All cables from the control cabinet plug into the back of a welding robot's base. This part closes the box there and carries the sockets. Datum: middle of the box's face, seen from outside, x to the left and y down, in mm.

- Box: face 134 high, 228 wide at the bottom and 216 at the top, opening about 192 x 104, six M5 threads at x ±104, y 0 and ±57. The joint is bedded in liquid gasket.
- Two connector housings at (-68, 4) and (6, 4), 43 wide and 93 high. Their inserts, 34 x 64, reach 18 behind the housings' flanges; M4 screws on 32 x 83.
- Signal socket, M12 thread with a lock nut behind, at (72, 30).
- Cable bracket at (66, -34), two M5 screws 32 apart; the welding cable tugs on it.
- Nobody can hold nuts inside the box once it is closed.
- Spatter and grinding dust outside.
- Needed: 1,500 a year.

With no access to nuts, the plate itself has to hold the threads for the connectors and the bracket. That settles 5 mm mild steel: an M4 thread gets seven turns and an M5 six. Aluminium threads would wear sooner when connectors are changed.

A flat outline with many openings suits laser cutting, and no tool is needed. The threads are tapped afterwards, and the plate is tumbled, then painted black with the threads plugged, as paint in them would jam the screws.

The plate is 226 x 134, so it overlaps the box's opening by at least 14 mm all round. The connector openings are 35 x 66, which gives the inserts 0.5 mm at each side and 1 mm at top and bottom. This leaves 6.5 mm of steel between each opening and its tapped holes. The signal socket gets a plain 12.3 hole, since its own nut clamps it. Six 5.5 holes take the screws into the box.

Paint and gasket alone would insulate the plate from the earthed base, and the connector at (-68, 4) carries the motors' supply from a 310 V link, so a loose core could make the plate live. The two M5 screws at y 0 therefore have toothed washers under their heads, which cut through the paint, and go in without thread locker, into threads free of paint and gasket. The washers are 0.6 thick, so these 12 mm screws still reach 6.4 into the box.

The part in CadQuery (millimetres):

```python
"""Connector plate."""

import cadquery as cq

CLEARANCE = {5: 5.5}

BASE_UNDER = 6
BOX_HALF, BOX_TOP = 114, 140  # connector box
PLATE_THICK = 5
PLATE_MIDDLE = (BASE_UNDER + BOX_TOP) / 2
PLATE_SCREWS = [(y, PLATE_MIDDLE - z) for y in (-104, 104) for z in (16, 73, 130)]  # the middle two earth the plate: toothed washers, no thread locker

CONNECTORS = [(-68, 4), (6, 4)]  # size 10B housings: 93 x 43, screws on 83 x 32
SIGNAL_SOCKET = (72, 30)
CONNECTOR_SCREWS = [(u + a, v + b) for u, v in CONNECTORS for a in (-16, 16) for b in (-41.5, 41.5)]
PLATE_BRACKET = (66, -34)
PLATE_BRACKET_SCREWS = [(PLATE_BRACKET[0] + u, PLATE_BRACKET[1]) for u in (-16, 16)]

connector_windows = (
    cq.Workplane("XY")
    .pushPoints(CONNECTORS)
    .rect(35, 66)
    .extrude(PLATE_THICK)
    .edges("|Z")
    .fillet(2)
)

plate = (
    cq.Workplane("XY")
    .rect(2 * BOX_HALF - 2, BOX_TOP - BASE_UNDER)
    .extrude(PLATE_THICK)
    .edges("|Z")
    .fillet(3)
    .cut(connector_windows)
    .faces(">Z")
    .workplane(origin=(0, 0, 0))
    .pushPoints([SIGNAL_SOCKET])
    .hole(2 * 6.15)
    .pushPoints(PLATE_SCREWS)
    .hole(CLEARANCE[5])
    .pushPoints(CONNECTOR_SCREWS)
    .hole(4)  # M4, tapped through
    .pushPoints(PLATE_BRACKET_SCREWS)
    .hole(5)  # M5, tapped through
)

result = plate
```
